This is the outer cover of one half of a pocket card wallet. It closes the grooves of a metal frame and is what the user sees and touches.

- It matches the frame's outline: 86 × 54 mm, corners R3.5, with a thumb notch of R10 centred on the bottom edge, 4 mm right of the middle, its ends blended R3.
- From the middle, M2 screws stand at (±38.5, ±22.5), (0, 22.5), (−8, −22.5) and (16, −22.5). Their 90° heads are 3.5 mm across and must not stand proud.
- A hook grips each short edge at y = 1 and pulls it outward with up to 7.5 N. The edge may lift by 0.5 mm at most.
- The hooks leave 1.25 mm for the cover's thickness.
- Mass at most 8 g.
- It meets sweat, rain and keys.

Stiffness at the short edges and a mass limit of 8 g settle the material. Take a 10 mm strip of the edge, 45 mm long between the corner screws. In 1 mm carbon laminate at 50 GPa it lifts 7.5 × 45³ / (48 × 50,000 × 0.83) = 0.3 mm. Aluminium would be stiffer, but the cover would weigh 12 g; in twill carbon fibre it weighs about 7 g.

The plate is cut from cured panel with carbide tools: holes drilled, outline routed, holes countersunk, then matt varnish. Everything is machined from the outer side, including the 0.2 mm edge break that keeps the rim from feeling sharp.

The countersinks are 3.7 mm across, so the 3.5 mm heads sit flush. Over a 2.5 mm clearance hole they go 0.6 mm deep and leave a 0.4 mm land for the screw to clamp.

The model, in FreeCAD:

```python
"""Front plate."""

import FreeCAD as App
import Part
from FreeCAD import Vector

LENGTH, HEIGHT, CORNER_R = 86, 54, 3.5
NOTCH_X, NOTCH_R, NOTCH_BLEND = 4, 10, 3  # the thumb notch lies right of the middle
FACE_T, FACE_BREAK = 1, 0.2
FRONT = 1
SCREW_INSET, NOTCH_SCREWS = 4.5, 24
HEAD_D = 3.5
CLEAR_D = 2.5
HEAD_RIM = 0.1
SINK_D = HEAD_D + 2 * HEAD_RIM


def screw_places(hand):
    x, y = LENGTH / 2 - SCREW_INSET, HEIGHT / 2 - SCREW_INSET
    beside_notch = [(hand * NOTCH_X + side * NOTCH_SCREWS / 2, -y) for side in (1, -1)]
    return [(-x, y), (0, y), (x, y), (x, -y), *beside_notch, (-x, -y)]


def upright_edges(shape):
    return [e for e in shape.Edges if abs(e.CenterOfMass.z - FACE_T / 2) < 1e-6]


def blank(hand):
    x, y = hand * NOTCH_X, -HEIGHT / 2
    notch = Part.makeCylinder(NOTCH_R, FACE_T, Vector(x, y, 0), Vector(0, 0, 1), 180)
    body = Part.makeBox(LENGTH, HEIGHT, FACE_T, Vector(-LENGTH / 2, -HEIGHT / 2, 0))
    body = body.makeFillet(CORNER_R, upright_edges(body)).cut(notch)
    notch_corners = [
        e
        for e in upright_edges(body)
        if abs(e.CenterOfMass.x - x) < NOTCH_R + 1 and abs(e.CenterOfMass.y - y) < 1
    ]
    return body.makeFillet(NOTCH_BLEND, notch_corners)


hand = FRONT

plate = blank(hand)
top_edges = [e for e in plate.Edges if e.CenterOfMass.z > FACE_T - 1e-6]
plate = plate.makeChamfer(FACE_BREAK, top_edges)

sink_depth = (SINK_D - CLEAR_D) / 2  # 90 degree countersink
sink_z = FACE_T - sink_depth
screw_holes = []
for x, y in screw_places(hand):
    screw_holes.append(Part.makeCylinder(CLEAR_D / 2, sink_z, Vector(x, y, 0)))
    screw_holes.append(
        Part.makeCone(CLEAR_D / 2, SINK_D / 2, sink_depth, Vector(x, y, sink_z))
    )

result = plate.cut(screw_holes)
Part.show(result)
```
